Seen through a drone's clear nose dome, the camera should look like a plain dark ball, and this part covers its right half; a matching half covers the left. With the ball's centre as datum, the dome's inside radius is 44 mm. The camera's cradle has its right face 19 mm out, 24 mm deep and 44 mm high, with an M2 thread in it 19 mm above and another 19 mm below the tilt axis; a tilt motor 28 mm across runs from there to a fixed arm, whose inner face is 32 mm out. The lens, 20 mm across, looks out straight ahead on the centre plane, and its front rim reaches 39.8 mm from the centre. The camera tilts through 110° within the arm, so nothing may touch arm or dome. The shell carries no load but should add little weight to the tilting mass. Yearly need: 150.

The ball must be as large as the lens needs and no larger. A radius of 40 mm just takes in the lens rim and leaves 4 mm to the dome. On the right it is cut flat at 31 mm, which leaves 1 mm to the arm.

A hole of 29.5 mm in the flat clears the motor. Half of a 21 mm opening for the lens lies in this shell and half in the other, and the two edges stand 0.2 mm apart as drawn. Powder printing holds each half only to about 0.3 mm, so the edges can still meet before both shells seat on the cradle; they are then rubbed down at fitting until a 0.2 mm feeler passes.

Two hollow posts, 19 mm above and below the axis, reach in to the cradle's face. An M2 screw in each sits deep inside, on 2 mm of floor, and is reached through the flat.

With a wall of 1.2 mm the shell weighs about 11 g. The posts stand inside a closed curve, which PA12 powder printing makes without tools. Black paint keeps reflections off the dome.

The part in CadQuery (millimetres):

```python
"""Right ball shell."""

import math

import cadquery as cq

PRINT_WALL = 1.2
BALL_R, BALL_FLAT, BALL_SCREW_Z, LENS_D = 40, 31, 19, 20
CRADLE_RIGHT = -19

hole = 29.5


def ball_slice(radius, x0, x1):
    """Solid slice of a ball between two planes across X."""
    y0 = math.sqrt(radius**2 - x0**2)
    y1 = math.sqrt(radius**2 - x1**2)
    xm = (x0 + x1) / 2
    return (
        cq.Workplane("XY")
        .moveTo(x0, 0)
        .lineTo(x0, y0)
        .threePointArc((xm, math.sqrt(radius**2 - xm**2)), (x1, y1))
        .lineTo(x1, 0)
        .close()
        .revolve(360, (0, 0, 0), (1, 0, 0))
    )


def screw_cylinders(x, radius, length):
    """Cylinders on both screw axes, from x towards the flat."""
    return (
        cq.Workplane("YZ", origin=(x, 0, 0))
        .pushPoints([(0, BALL_SCREW_Z), (0, -BALL_SCREW_Z)])
        .circle(radius)
        .extrude(-length)
    )


half = ball_slice(BALL_R, -BALL_FLAT, -0.1).cut(
    ball_slice(BALL_R - PRINT_WALL, -BALL_FLAT + PRINT_WALL, -0.1 + PRINT_WALL)
)

half = (
    half.union(screw_cylinders(CRADLE_RIGHT, 3.5, BALL_FLAT - abs(CRADLE_RIGHT) - 0.5))
    .cut(screw_cylinders(CRADLE_RIGHT, 1.15, 4))
    .cut(screw_cylinders(CRADLE_RIGHT - 2, 2.3, 20))
)

half = half.cut(
    cq.Workplane("YZ", origin=(-BALL_FLAT, 0, 0)).circle(hole / 2).extrude(3, both=True)
)
half = half.cut(cq.Workplane("XZ").circle(LENS_D / 2 + 0.5).extrude(BALL_R + 1))

result = half
```
